The shell is the upper body wall of a pool cleaner. Positions are in mm from the machine's middle at floor level (x travel, y across, z up).

- Sits on the chassis rim at z 100, half size 152 × 161, stepping up from x ±101 to z 121 at x ±80, over gears outside the chassis wall. Eight screw bosses: x ±137, y ±45 and ±135.
- Tracks run outside y ±184. Side plates stand closer, outside y ±182.4.
- Two filters, 54 × 292, lift out at x ±80; a pump stands between them.
- A bridge stands on it at z 134, with holes at (±40, ±167). Each may pull up with 85 N.
- Two lids hinge at x ±169, z 133 on 3 mm pins; knuckles 4.4 wide at y ±30 and ±80.
- Foam floats are held at (±128, ±90), z 117.
- The upper edge meets the lids along an arc of radius 486 about x ∓87.5, z −280.5. Side covers lap over it within x ±94, dipping to z 152.
- Sun, chlorine; 20,000 a year.

The shell carries the lifting load and stands in the sun, so it is moulded in ASA with 3 mm outer walls. The ends lean out by 15° and the sides by 1°, so it leaves the mould upward.

One opening of 226 × 314 mm clears both filters and the pump. The floor round it is 2.5 mm thick and follows the chassis rim, including the step over the gears.

Each bridge screw can pull with 85 N. Its 8 mm boss therefore has two ribs that tie it to the side wall, rather than standing alone on the floor.

The hinges are pairs of ears with 5 mm between them, which leaves 0.3 mm each side of a knuckle. Their bores are 2.95 mm, so the 3 mm pins stay tight. The bores lie across the mould's opening, so small slides form them.

Along the side covers the edge has a lip, set in by 1.5 mm and 3.5 mm high, that the covers lap over.

The part in CadQuery (millimetres):

```python
"""Body shell."""

import math
import cadquery as cq

WALL = 2.5
BIG_WALL = 3.0  # chassis, shell and lids
DRAFT = 1.0
CORE_DRAFT = 0.6  # bores, stubs and ribs
CORNER_R = 1.2
BIG_CORNER_R = 1.5
PLAY = 0.3  # running clearance between mouldings
PILOT = 3.1
CLEAR = 4.3
BOSS = 8.0
RIM_H = 100
DECK_H = 121
STEP_IN, STEP_OUT = 80, 101  # where the rim climbs over the gears
SHELL_SCREWS = [(sx * 137, y) for sx in (1, -1) for y in (-135, -45, 45, 135)]
HULL_X, HULL_Y, HULL_R, HULL_LEAN = 155, 181, 24, 15  # at the rim
SKIRT_H = 114  # lower edge of the sides between x ±83
BAY_X, BAY_Y = 113, 157  # opening in the shell's floor
DECK_CENTRE = (-87.5, -280.5)
SEAM_R = 486
TAB = [(0, 154.5, 300), (46, 151.5, 10)]  # the side cover's tongue
FOOT_H = 134
FOOT_SCREW = (40, 167)
LAP, LAP_H, LAP_X = 1.5, 3.5, 94  # the side cover laps over a lip of the shell
FLOAT_SEAT = 117
FLOAT_SCREWS = [(128, 90), (128, -90)]
HINGE_X = 169
HINGE_H = 133
HINGE_YS = (30, 80, -30, -80)
KNUCKLE_R = 4.5
KNUCKLE_W = 4.4
PIN_D = 3
FORK_BORE = PIN_D - 0.05


def tan(degrees):
    return math.tan(math.radians(degrees))


def polar(r, degrees, about=(0, 0)):
    return (about[0] + r * math.cos(math.radians(degrees)), about[1] + r * math.sin(math.radians(degrees)))


def flip(point):
    return (-point[0], *point[1:])


def outline(corners, inset=0.0, z=0.0, plane="XY"):
    """A closed line through corners (x, y, radius), moved inward by inset."""
    points = [cq.Vector(c[0], c[1], 0) for c in corners]
    way = math.copysign(1, sum(a.cross(b).z for a, b in zip(points, points[1:] + points[:1])))
    bends = []
    for k, p in enumerate(points):
        a, b = (p - points[k - 1]).normalized(), (points[(k + 1) % len(points)] - p).normalized()
        turn = math.atan2(a.cross(b).z, a.dot(b))
        p = p + cq.Vector(0, 0, way).cross(a + b) * (inset / (1 + a.dot(b)))
        r = max(corners[k][2] - inset * math.copysign(1, turn * way), 0.3) if len(corners[k]) > 2 and corners[k][2] else 0
        leg = r * math.tan(abs(turn) / 2)
        bends.append((p - a * leg, p + (b - a).normalized() * (r / math.cos(turn / 2) - r), p + b * leg) if r else (p,))
    start = bends[-1][-1]
    line = cq.Workplane(plane).workplane(offset=z).moveTo(start.x, start.y)
    for bend in bends:
        line = line.lineTo(bend[0].x, bend[0].y)
        if len(bend) > 1:
            line = line.threePointArc((bend[1].x, bend[1].y), (bend[2].x, bend[2].y))
    return line.close()


def symmetric(half):
    return [*half, *(flip(c) for c in half[::-1] if c[0])]


def oblong(w, h, r=0):
    return [(sx * w / 2, sy * h / 2, r) for sx, sy in ((1, -1), (1, 1), (-1, 1), (-1, -1))]


def blend(*outlines):
    return cq.Workplane(obj=cq.Solid.makeLoft([line.val() for line in outlines], True))


def prism(corners, z0, z1, draft, inset=0.0):
    """The outline at z0, drawn to z1 and narrowing by the draft."""
    return blend(outline(corners, inset, z0), outline(corners, inset + abs(z1 - z0) * tan(draft), z1))


def across(corners, reach):
    """An outline in x and z, drawn along y to both sides."""
    return outline(corners, z=-reach, plane="XZ").extrude(2 * reach)


def peg(d, z0, z1, draft=CORE_DRAFT):
    """A round boss or bore, d across at z0 and narrowing toward z1."""
    h = abs(z1 - z0)
    way = cq.Vector(0, 0, math.copysign(1, z1 - z0))
    return cq.Workplane(obj=cq.Solid.makeCone(d / 2, d / 2 - h * tan(draft), h, cq.Vector(0, 0, z0), way))


def rib(corners, thick, root, tip, draft=CORE_DRAFT):
    """A rib with its outline in x and z, thick at the height root and thinner at the height tip."""
    thin = thick - 2 * abs(tip - root) * tan(draft)
    section = [(thick / 2, root), (thin / 2, tip), (-thin / 2, tip), (-thick / 2, root)]
    return across(corners, thick).intersect(
        cq.Workplane("YZ").workplane(offset=-400).polyline(section).close().extrude(800)
    )


def hull(inset=0.0):
    """The upper body: its ends lean out, its sides stand at the draft."""
    return blend(*(
        outline(oblong(2 * (HULL_X + (z - RIM_H) * tan(HULL_LEAN)), 2 * (HULL_Y + (z - RIM_H) * tan(DRAFT)), HULL_R), inset, z)
        for z in (90, 215)
    ))


def seam_line(lift=0.0):
    """All that lies under the seam round the body."""
    peak, end = polar(SEAM_R + lift, 71.6, DECK_CENTRE), polar(SEAM_R + lift, 57, DECK_CENTRE)
    half = [(end[0], 80), end, (*polar((SEAM_R + lift) / math.cos(math.radians(7.3)), 64.3, DECK_CENTRE), SEAM_R - 3), peak]
    return across(symmetric(half + [(x, z + lift, r) for x, z, r in TAB[::-1]]), 210)


def rim_line(lift=0.0):
    """All that lies under the chassis' rim."""
    return symmetric([(200, 60), (200, RIM_H + lift), (STEP_OUT + lift * 0.4, RIM_H + lift), (STEP_IN + lift * 0.4, DECK_H + lift)])


def lap():
    """The lip along the seam under a side cover."""
    return hull(LAP).intersect(seam_line(LAP_H)).intersect(
        cq.Workplane(origin=(0, 0, 170)).box(2 * LAP_X, 400, 60)
    )


room = (
    hull(BIG_WALL)
    .cut(across(rim_line(WALL), 200))
    .edges()
    .filter(lambda e: e.positionAt(0.5).z < DECK_H + WALL + 1)
    .fillet(BIG_CORNER_R)
)
under = (
    across(rim_line(), 200)
    .intersect(prism(oblong(400, 2 * HULL_Y - 4.6), DECK_H + 1, 80, -CORE_DRAFT, -0.2))
    .edges()
    .filter(lambda e: e.positionAt(0.5).z > RIM_H + 1)
    .fillet(CORNER_R)
)
shell = (
    hull()
    .intersect(seam_line())
    .union(lap())
    .cut(room)
    .cut(under)
    .cut(cq.Workplane(origin=(0, 0, 90)).box(400, 400, 20))
    .cut(across(symmetric([(98, RIM_H - 1), (83, SKIRT_H)]), 200))
    .cut(cq.Workplane(origin=(0, 0, 95)).pushPoints(SHELL_SCREWS).circle(CLEAR / 2).extrude(10))
)

# bosses for the bridge
foot = peg(BOSS, DECK_H + 1, FOOT_H)
foot_rib = rib(symmetric([(13, DECK_H + 1), (13, FOOT_H - 0.3)]), 2.2, DECK_H, FOOT_H).rotate((0, 0, 0), (0, 0, 1), 90)
for s in (1, -1):  # two ribs tie each one to the side wall
    foot = foot.union(foot_rib.translate((s * (BOSS / 2 - 0.7), 0, 0)))
foot_pilot = peg(PILOT, FOOT_H, DECK_H + 1.5)
for sx in (1, -1):
    for sy in (1, -1):
        at = (sx * FOOT_SCREW[0], sy * FOOT_SCREW[1], 0)
        shell = shell.union(foot.translate(at)).cut(foot_pilot.translate(at))
shell = shell.cut(prism(oblong(2 * BAY_X, 2 * BAY_Y, 6), 95, FOOT_H + 1, -CORE_DRAFT))

# float bosses and hinge forks
lug = [
    (157.4, 114),
    (*polar(KNUCKLE_R * 1.1, -40, (HINGE_X, HINGE_H)), 4),
    (HINGE_X + KNUCKLE_R, HINGE_H + KNUCKLE_R, 4),
    (HINGE_X - 2.2, HINGE_H + KNUCKLE_R, 3),
    (164.6, 135),
    (163, 135),
]
float_boss = peg(BOSS, RIM_H + 1, FLOAT_SEAT)
float_pilot = peg(PILOT + 0.1, FLOAT_SEAT, RIM_H + 3.5)
cheek = rib(lug, KNUCKLE_W, HINGE_H + KNUCKLE_R, 111)
for turn in (0, 180):
    for x, y in FLOAT_SCREWS:
        shell = shell.union(float_boss.translate((x, y, 0)).rotate((0, 0, 0), (0, 0, 1), turn))
        shell = shell.cut(float_pilot.translate((x, y, 0)).rotate((0, 0, 0), (0, 0, 1), turn))
    for y in HINGE_YS:
        for s in (1, -1):
            shell = shell.union(cheek.translate((0, y + s * (KNUCKLE_W + PLAY), 0)).rotate((0, 0, 0), (0, 0, 1), turn))
        bore = cq.Workplane("XZ", origin=(HINGE_X, y + 8, HINGE_H)).circle(FORK_BORE / 2).extrude(16)
        shell = shell.cut(bore.rotate((0, 0, 0), (0, 0, 1), turn))

result = shell
```
